- This leg holds up the tail of a vibrating beetle, where the battery sits, with up to 0.06 N at the foot.
- It starts in a plated 1.0 mm hole with 2.6 mm pads, in a board 1.6 mm thick. Datum: the hole's centre on the top face.
- Directly outboard, the board ends after 3.55 mm. Further back it widens, to 6.5 mm outboard from 3 mm behind the hole. The leg must touch neither edge.
- The foot should meet the table 8.1 mm below the datum, about 19 mm outboard and 17 mm behind, and slide there.
- The body shakes 0.05 mm each way at 157 Hz.
- Indoor use; 3,000 a year for the left side.
- The learner who builds the kit shapes it with pliers, solders it and levels it by hand.

The foot is far behind the root, but the board widens in between. The leg therefore goes outward first and turns back only when it is clear of the body, where it passes about 9 mm outside the widest part.

It slopes down steeply on the way out, at about 19 degrees. A hip 3 mm above the board keeps roughly 1.3 mm between the wire and the edge it crosses. The knee has a 6 mm radius. A tighter bend of 1.5 mm forms the foot, and the toe stands almost upright behind it, so only the curve slides on the desk.

The piece is 0.8 mm soft copper wire, silver-plated, because it must take solder and be bent and levelled by hand. The foot is 25 mm from the root in plan, so the stress there is 0.06 x 25 / 0.050 = 30 MPa. That is half of the 60 MPa or so at which soft copper takes a set.

The model, in build123d:

```python
"""Left rear leg."""

from math import radians, sqrt, tan
from build123d import *

BOARD_T = 1.6
BELLY = 6.5  # underside of the board above the table
BACK = BELLY + BOARD_T  # the face that carries the parts
LEG_X, LEG_Y, LEG_PITCH = 8, 16, 8.15
FRONT_Y, MIDDLE_Y, REAR_Y = (LEG_Y + k * LEG_PITCH for k in range(3))
TRIM = 1.0  # wires and leads are cut off this far under the board
PIN_END = -BOARD_T - TRIM
WIRE_D = 0.8
HIP_R = 1.2
WIRE_CHAMFER = 0.1  # burr taken off both cut ends
REAR_LEG = dict(root=(LEG_X, REAR_Y), hip=BACK + 3, bends=[((23, 31.3, 6), 6)], foot=((27, 50.3), 1.5), tip=(27.8, 50.8, 4.6))


def bend_at(before, corner, after, radius):
    """Start, middle, end and centre of the arc that rounds a corner."""
    into, out = (corner - before).normalized(), (after - corner).normalized()
    reach = radius * tan(radians(into.get_angle(out)) / 2)
    inward = (out - into).normalized()
    centre = corner + inward * sqrt(radius ** 2 + reach ** 2)
    return corner - into * reach, centre - inward * radius, corner + out * reach, centre


def wire_corners(wire, side=1):
    """Corners and bend radii of a wire, about the point where it leaves the board's top face."""
    corners = [Vector(*wire["root"], BACK + PIN_END), Vector(*wire["root"], wire["hip"]), *(Vector(p) for p, _ in wire["bends"])]
    radii, tip = [HIP_R, *(r for _, r in wire["bends"])], Vector(wire["tip"])
    if "foot" in wire:
        foot, radius = Vector(wire["foot"][0]), wire["foot"][1]
        for _ in range(20):
            lean = (foot - corners[-1]).cross(tip - foot).normalized().Z
            sole = bend_at(corners[-1], foot, tip, radius)[3].Z - radius * sqrt(1 - lean ** 2) - WIRE_D / 2
            foot -= Vector(0, 0, sole)
        corners.append(foot)
        radii.append(radius)
    root = Vector(*wire["root"], BACK)
    return [Vector(side * p.X, p.Y, p.Z) for p in (c - root for c in (*corners, tip))], radii


wire = REAR_LEG
side = 1

corners, radii = wire_corners(wire, side)
with BuildPart() as part:
    with BuildLine() as path:
        last = corners[0]
        for before, corner, after, radius in zip(corners, corners[1:], corners[2:], radii):
            start, middle, end, _ = bend_at(before, corner, after, radius)
            Line(last, start)
            ThreePointArc(start, middle, end)
            last = end
        Line(last, corners[-1])
    with BuildSketch(Plane.XY.offset(PIN_END)):
        Circle(WIRE_D / 2)
    sweep(path=path.wire())
    chamfer(part.faces().filter_by(GeomType.PLANE).edges(), WIRE_CHAMFER)

result = part.part
```
